Balls of up to 40.6 mm pass through this part into a launcher's throwing head, which turns on it by hand to eight settings and tilts with it by 30 degrees up and down. From the tilt pivot: two cheeks of a carrier, 53.4 mm apart, hold it on 5 mm sleeves, each screwed tight on an M3 nut, 5.5 across its flats, that sits in this part; a rubber brake, 12 wide and 1 thick, is glued to each side from the pivot to 13 behind, where an M3 clamp bolt presses a 12 x 1 mm washer on the right brake, and that on the cheek, whose slot stops the bolt at both ends of the tilt; two guide tongues, 4 mm wide, end 1 behind the pivot, above and below the balls. The head has two 47.4 mm bores with a ring-shaped room about 3.7 mm wide between them, starting 26 ahead, where a sprung 5.6 mm pin clicks in and a block 26.5 mm off the axis must meet a stop within one turn, and a third bore, 49 mm across, from 8 to 10.5 ahead; a 0.7 mm wire spring grips the tube 36.2 ahead and crosses its bore. A lift by the head puts 30 N upward 56 ahead; 5,000 are made a year.

I make it one ABS moulding, since it is guide, bearing and hinge at once. The 47 mm barrel runs in the head's two front bores with 0.4 mm of play, and the 48.6 mm bell behind it runs in the third with as much. A collar, 52 mm across and 3.5 wide, fills the room between them and keeps the head on. It carries eight V-notches for the pin and a lug that stops the turn.

The bore is a funnel: 41.6 mm at the front and wider toward the pivot, so that a ball finds its way in at any tilt. Two ears run back past the pivot. Their inner edges stand 40.8 mm apart at the mouth and flare by 6 degrees, because at a tilt they cross the ball's way. Slots take the tongues.

A lift of 30 N x 56 mm, with the clamp slipped to its stop, is 130 N at the bolt. The washer lies in a recess of the ear and spreads that over 12 x 1 mm, or 11 MPa. A groove 1 mm wide holds the wire spring. The mould draws forward off the nose and the collar's notches, so this groove, its branch and the slot for the spring's leg would lock in it: they are cut after moulding.

The model, in CadQuery:

```python
"""Discharge tube."""

import math
import cadquery as cq

WAY = 21  # half the clear width of the ball's way
WALL = 2.5
THIN = 2
DRAFT = 1
RIB_DRAFT = 0.6
SCREW_HOLE = 3.2
TONGUE_W = 4
CLAMP_R = 13
EAR_X = 26
EAR_HALF = 7.5
EAR_END_Y = 20.5
NUT_SEAT_X = 24
BRAKE_W = 12
BRAKE_SUNK = 0.4
EAR_WAY, EAR_FLARE = 20.4, 6  # half the width between the ears at the tube's mouth, and the angle at which they open from there
CLAMP_WASHER_D, CLAMP_WASHER_T = 12, 1  # under the clamp bolt's head and straight on the brake, so that the ear carries none of the clamp's force
SLEEVE_D = 5
NUT_FLATS = 5.5
NUT_POCKET_H = 1.9
NUT_POCKET_Y = (-3.3, 4)
TUBE_D, MOUTH_D, TUBE_MOUTH_Y, TUBE_END_Y, BELL_Y, TONGUE_SLOT_Y = 47, 48.6, -3.5, -39, (-22, -12), -10
BORE = [(TUBE_END_Y, 20.8, 20.8), (-30, 20.9, 20.9), (TUBE_MOUTH_Y, 21.2, 22.8), (15, 21.4, 23), (EAR_END_Y + 1, 23, 24)]  # y, half width, half height: a funnel
COLLAR_R, COLLAR_Y, COLLAR_W, CLICKS, NOTCH_R = 26, -26.1, 3.5, 8, 23.9
STOP_R, STOP_ANGLE, STOP_HALF = 28.5, 22.5, 7  # the lug that stops the head within one turn
RETAINER_Y = -36.2
RETAINER_TAIL = 2
RETAINER_BENDS = (1.5, 4)
RETAINER_GROOVE_D, RETAINER_GROOVE_W, RETAINER_WINDOW, NOSE_CHAMFER = 45.2, 1, (1.4, -15), 1  # the window's width and top


def polar(radius, angle, start=(0, 0)):
    return (start[0] + radius * math.cos(math.radians(angle)), start[1] + radius * math.sin(math.radians(angle)))


def rise(run, angle):
    return run * math.tan(math.radians(angle))


def facing(y):
    """Sketches in x, z; a positive amount goes toward the front."""
    return cq.Workplane("XZ", origin=(0, y, 0))


def beside(x):
    """Sketches in y, z; a positive amount goes to the right."""
    return cq.Workplane("YZ", origin=(x, 0, 0))


def pair(u, v):
    return [(-u, v), (u, v)]


def flared(width, height, front, rear, angle, spots=((0, 0),)):
    """Blocks, width by height at the front, that open toward the rear by the angle."""
    growth = rise(2 * (rear - front), angle)
    return facing(rear).pushPoints(list(spots)).rect(width + growth, height + growth).extrude(rear - front, taper=angle)


def nut_seat(y):
    """The floor of the drafted groove in an ear."""
    return NUT_SEAT_X + rise(y, RIB_DRAFT)


def make_ear():
    """The right ear, with a recess for its brake."""
    front = -BRAKE_W / 2 - 1.6
    corners = [(front, -EAR_HALF), (EAR_END_Y, -EAR_HALF + 0.2), (EAR_END_Y, EAR_HALF - 0.2), (front, EAR_HALF)]
    profile = cq.Sketch().polygon(corners + corners[:1]).vertices("<X").fillet(1).reset().vertices(">X").fillet(4).reset()
    ear = beside(WAY - 2).placeSketch(profile).extrude(EAR_X + BRAKE_SUNK - WAY + 2, taper=DRAFT)
    brake_w = BRAKE_W + 2 * 0.1
    ear = ear.cut(beside(EAR_X).center(CLAMP_R / 2, 0).slot2D(CLAMP_R + brake_w, brake_w).extrude(BRAKE_SUNK))
    return ear.cut(beside(EAR_X).circle((SLEEVE_D + 0.05) / 2).extrude(-WALL))  # the sleeve passes through to its nut


def tube_room():
    """The bore, the slots for the carrier's tongues, and in each ear a groove for the clamp bolt's head that ends in a snug pocket for the pivot's nut."""
    (floor_y, mouth_y), rear = NUT_POCKET_Y, BORE[-1][0]
    sections = [facing(y).ellipse(half_width, half_height).val() for y, half_width, half_height in BORE]
    room = cq.Workplane(obj=cq.Solid.makeLoft(sections, True))
    # the ears are flat inside and flare: at a tilt their edges cross the ball's way, and leave it its full width
    room = room.union(flared(2 * EAR_WAY, 2 * EAR_HALF + 1, TUBE_MOUTH_Y, rear, EAR_FLARE))
    room = room.union(flared(TONGUE_W + 0.8, MOUTH_D + 2, TONGUE_SLOT_Y, rear, DRAFT))
    pockets = flared(NUT_POCKET_H + rise(2 * floor_y, RIB_DRAFT), NUT_FLATS - 0.1, floor_y, rear, RIB_DRAFT,
                     pair(NUT_SEAT_X - NUT_POCKET_H / 2, 0))
    # the nut's two leading flats seat in a V
    tip = (floor_y + 0.1, 0)
    vee = beside(0).polyline([tip, *(polar(2 * rear, s * 60, tip) for s in (-1, 1))]).close().extrude(EAR_X, both=True)
    room = room.union(pockets.intersect(vee))
    # way for the screw's tip
    tip_y = -SCREW_HOLE / 2 - 0.2
    room = room.union(flared(2 * NUT_SEAT_X - NUT_POCKET_H, SCREW_HOLE + 0.2, tip_y, tip_y + SCREW_HOLE + mouth_y, RIB_DRAFT))
    return room.union(flared(2 * nut_seat(mouth_y), NUT_FLATS - 0.1 + rise(2 * (mouth_y - floor_y), RIB_DRAFT), mouth_y, rear, RIB_DRAFT))


def make_discharge_tube():
    collar_front, (window_w, window_top) = COLLAR_Y - COLLAR_W, RETAINER_WINDOW
    r, mouth_r, nose_r = TUBE_D / 2, MOUTH_D / 2, TUBE_D / 2 - rise(collar_front - TUBE_END_Y, RIB_DRAFT)
    # nose, collar, barrel and bell
    tube = (
        cq.Workplane("XY")
        .polyline([(0, TUBE_END_Y), (nose_r - NOSE_CHAMFER, TUBE_END_Y), (nose_r, TUBE_END_Y + NOSE_CHAMFER), (r, collar_front),
                   (COLLAR_R - rise(COLLAR_W, RIB_DRAFT), collar_front), (COLLAR_R, COLLAR_Y), (r, COLLAR_Y), (r, BELL_Y[0]),
                   (mouth_r, BELL_Y[1]), (mouth_r, TUBE_MOUTH_Y), (0, TUBE_MOUTH_Y)])
        .close()
        .revolve(360, (0, 0, 0), (0, 1, 0))
    )
    # the ears run back past the pivot
    ear = make_ear()
    tube = tube.union(ear).union(ear.mirror("YZ"))
    # the head turns on the collar and clicks into its notches
    lug = (
        facing(COLLAR_Y)
        .polyline([(0, 0), polar(STOP_R, STOP_ANGLE - STOP_HALF), polar(STOP_R, STOP_ANGLE + STOP_HALF)])
        .close()
        .extrude(COLLAR_W, taper=RIB_DRAFT)
    )
    notches = (
        cq.Workplane("ZX", origin=(0, collar_front, 0))
        .polarArray(NOTCH_R + 2 * math.sqrt(2), 0, 360, CLICKS)
        .polygon(4, (4 + rise(2 * COLLAR_W, RIB_DRAFT)) * math.sqrt(2))
        .extrude(COLLAR_W, taper=RIB_DRAFT)
    )
    tube = tube.union(lug).cut(notches)
    tube = tube.cut(tube_room())
    tube = tube.cut(beside(-EAR_X).center(CLAMP_R, 0).circle(SCREW_HOLE / 2).extrude(EAR_X))
    # the clamp's washer lies flush under the brake
    tube = tube.cut(beside(EAR_X).center(CLAMP_R, 0).circle((CLAMP_WASHER_D + 0.1) / 2).extrude(-CLAMP_WASHER_T))
    # the bolt's head reaches it through this window, which keeps it from turning
    tube = tube.cut(
        beside(EAR_X - CLAMP_WASHER_T)
        .center(CLAMP_R, 0)
        .rect(CLAMP_WASHER_D - 1.6, NUT_FLATS + 0.05)
        .extrude(-THIN)
        .edges("|X")
        .fillet(1)
    )
    # the discharge spring clips into this groove
    tube = tube.cut(facing(RETAINER_Y).circle(COLLAR_R).circle(RETAINER_GROOVE_D / 2).extrude(RETAINER_GROOVE_W / 2, both=True))
    # a branch of it keys the spring's tail
    half, end = RETAINER_GROOVE_W / 2, RETAINER_Y + RETAINER_BENDS[0] + RETAINER_TAIL + 0.3
    tube = tube.cut(
        beside(RETAINER_GROOVE_D / 2 - 0.2)
        .polyline([(RETAINER_Y, -half), (end, -half), (end, half), (RETAINER_Y + 2, half), (RETAINER_Y, half + 2)])
        .close()
        .extrude(THIN)
    )
    # its leg crosses the bore in this window
    return tube.cut(beside(0).center(RETAINER_Y, window_top - WAY / 2).rect(window_w, WAY).extrude(COLLAR_R, both=True))


result = make_discharge_tube()
```
